A spraying drone's arm folds sideways for transport, and this fitting ends the outer arm at the fold. Take the arm's axis at the joint face as datum, x outward, z up. A 30 mm tube begins at x = 3 and carries a rotor whose 140 N thrust acts at x = 354. On the -y side lies the body's half-round cradle, x = 0 to 34; together the two must form a cone, 41.4 mm across at x = 18 and 39.4 at x = 34. A hand-turned sleeve closes over it and pulls on an M39 × 3 thread between x = 35.5 and 59. The vertical 6 mm hinge pin stands at x = 0, y = 27, between ears 40.6 mm apart, and disc springs under its head squeeze the ears together with 1,320 N. The arm swings 130° towards +y, where it must stop against the ends of two walls at y = 19.5, one from x = -12 to -8.5 and one from x = -3.5 to 0, and stay put by friction. It works in spray and mud; 4,000 are needed a year.

Thrust puts 140 × 0.354 = 50 N m on this joint, so I let cone and thread carry flight loads and leave the pin to guide the fold. At 4,000 a year I mould the fitting in PA6-GF30, then bore the tube socket, drill the holes and cut the thread.

Up to x = 34.3 it is a half shell that faces the cradle. Beyond that it is a full ring for the thread. The socket is 30.1 mm and runs right through, so wires can pass. The tube is bonded in, with two rivets at x = 10.5 as a second hold.

A 14 mm barrel, 37.4 mm high, takes a plain bush at each end. Two 1.5 mm friction washers bring the stack to 40.4 mm, which just enters the ears. A 4 mm web and a gusset tie the barrel to the shell. A nose on the barrel lands on the wall ends at 130°.

CAD program (FreeCAD, mm):

```python
"""Hinge tip."""

import math
import FreeCAD as App
import Part
from FreeCAD import Vector

DRAFT = 0.6
LEAD_IN = 0.5
SOCKET_PLAY = 0.1  # a tube in its socket
RIVET_HOLE = 3.3
OUTER_D = 30
PIVOT_Y = 27
FOLD = 130
COLLAR_Y = (-25, 19.5)
LOCK_D = 39
CONE_D = (41.4, 39.4)
CRADLE_L = 34
TIP_L = 59
TAKE_UP = 5  # the sleeve can go so much further, 0.6 on the cone's diameter
BARREL_D, BARREL_H, WEB_T, STOP_NOSE = 14, 37.4, 4, 10.5
BUSH_D = 8
SLEEVE_FROM = 18
TIP_RIVET_X = 10.5
TIP_RIVET_ANGLE = 65


def sin(angle):
    return math.sin(math.radians(angle))


def cos(angle):
    return math.cos(math.radians(angle))


def tan(angle):
    return math.tan(math.radians(angle))


def swung(x, y, angle):
    return (x * cos(angle) - y * sin(angle), x * sin(angle) + y * cos(angle))


BOTH = (-1, 1)
X, Y, Z = Vector(1, 0, 0), Vector(0, 1, 0), Vector(0, 0, 1)


def outline(points):
    return Part.makePolygon([*points, points[0]])


def oblong(x0, x1, y0, y1):
    return [(x0, y0), (x1, y0), (x1, y1), (x0, y1)]


def inset(points, distance, z):
    """A convex counterclockwise outline at height z, moved inward by the distance."""
    corners = [Vector(x, y, z) for x, y in points]
    moved = []
    for i, corner in enumerate(corners):
        before = Z.cross((corner - corners[i - 1]).normalize())
        after = Z.cross((corners[(i + 1) % len(corners)] - corner).normalize())
        moved.append(corner + (before + after) * (distance / (1 + before.dot(after))))
    return outline(moved)


def both_ways(points, half):
    """An outline extruded to each side of a parting plane, with draft."""
    return Part.makeLoft([inset(points, abs(z) * tan(DRAFT), z) for z in (-half, 0, half)], True, True)


def lock_cone(start):
    return [(0, start), (LOCK_D, start), (LOCK_D, SLEEVE_FROM - 2), (CONE_D[0], SLEEVE_FROM), (CONE_D[1], CRADLE_L)]


reach, toe = PIVOT_Y - COLLAR_Y[1], SLEEVE_FROM - TAKE_UP - 1
full = CRADLE_L + 0.3  # up to here it is a half shell that faces the cradle

profile = [*lock_cone(0), (LOCK_D, full), (LOCK_D, TIP_L), (0, TIP_L)]
tip = Part.Face(outline([Vector(x, d / 2, 0) for d, x in profile])).revolve(Vector(0, 0, 0), X, 360)

# the drafted end and the flats at the parting depth
half = LOCK_D / 2 + 1
end = half * tan(DRAFT)
block = Part.Face(outline([
    Vector(0, -LOCK_D, 0),
    Vector(end, -LOCK_D, half),
    Vector(TIP_L + 1, -LOCK_D, half),
    Vector(TIP_L + 1, -LOCK_D, -half),
    Vector(end, -LOCK_D, -half),
])).extrude(Y * (2 * LOCK_D))
tip = tip.common(block)

web = both_ways(oblong(0.2, 0.2 + WEB_T, 4, PIVOT_Y), BARREL_H / 2 - 1)
barrel = [
    Part.makeCone(BARREL_D / 2, BARREL_D / 2 - BARREL_H / 2 * tan(DRAFT), BARREL_H / 2, Vector(0, PIVOT_Y, 0), Z * s)
    for s in BOTH
]
gusset = both_ways([(2, OUTER_D / 2 + 1), (toe, OUTER_D / 2 + 1), (toe, LOCK_D / 2 + 0.5), (2, PIVOT_Y + 5)], WEB_T / 2)
nose = [swung(x, y, -FOLD) for x, y in ((-3, -1), (-STOP_NOSE, 3 - reach), (-STOP_NOSE, -reach), (-3, -reach))]  # lies on the ends of the body's two walls when folded
stop = both_ways([(x, y + PIVOT_Y) for x, y in nose], BARREL_H / 2 - 5)
tip = tip.multiFuse([web, *barrel, gusset, stop]).removeSplitter()

# socket for the tube
bore = (OUTER_D + SOCKET_PLAY) / 2
tip = tip.cut(Part.makeCylinder(bore, TIP_L + 1, Vector(-1, 0, 0), X))
tip = tip.cut(Part.makeCone(bore, bore + LEAD_IN, LEAD_IN, Vector(TIP_L - LEAD_IN, 0, 0), X))

# the open side of the half shell, with draft and a conical inner corner
deep = LOCK_D
lean = deep * tan(DRAFT)
below = Part.Face(outline([
    Vector(-1, 0, 0),
    Vector(-1, lean, deep),
    Vector(-1, -LOCK_D, deep),
    Vector(-1, -LOCK_D, -deep),
    Vector(-1, lean, -deep),
])).extrude(X * (full + 1))
beside = Part.Face(outline([
    Vector(full, -LOCK_D, 0),
    Vector(full + lean, -LOCK_D, deep),
    Vector(-1, -LOCK_D, deep),
    Vector(-1, -LOCK_D, -deep),
    Vector(full + lean, -LOCK_D, -deep),
])).extrude(Y * LOCK_D)
corner = Part.makeCone(0, lean, deep, Vector(full, 0, 0), Z, 90)
for void in (below, beside, corner, corner.mirror(Vector(0, 0, 0), Z)):
    tip = tip.cut(void)

# bushes in the barrel
tip = tip.cut(Part.makeCylinder(BUSH_D / 2, BARREL_H, Vector(0, PIVOT_Y, -BARREL_H / 2)))
for s in BOTH:
    mouth = Vector(0, PIVOT_Y, s * BARREL_H / 2)
    tip = tip.cut(Part.makeCone(BUSH_D / 2 + LEAD_IN, BUSH_D / 2, LEAD_IN, mouth, Z * -s))

# rivet holes
for s in BOTH:
    way = Vector(0, cos(TIP_RIVET_ANGLE), s * sin(TIP_RIVET_ANGLE))
    tip = tip.cut(Part.makeCylinder(RIVET_HOLE / 2, 7, Vector(TIP_RIVET_X, 0, 0) + way * (LOCK_D / 2 - 6), way))

result = tip.removeSplitter()
Part.show(result)
```
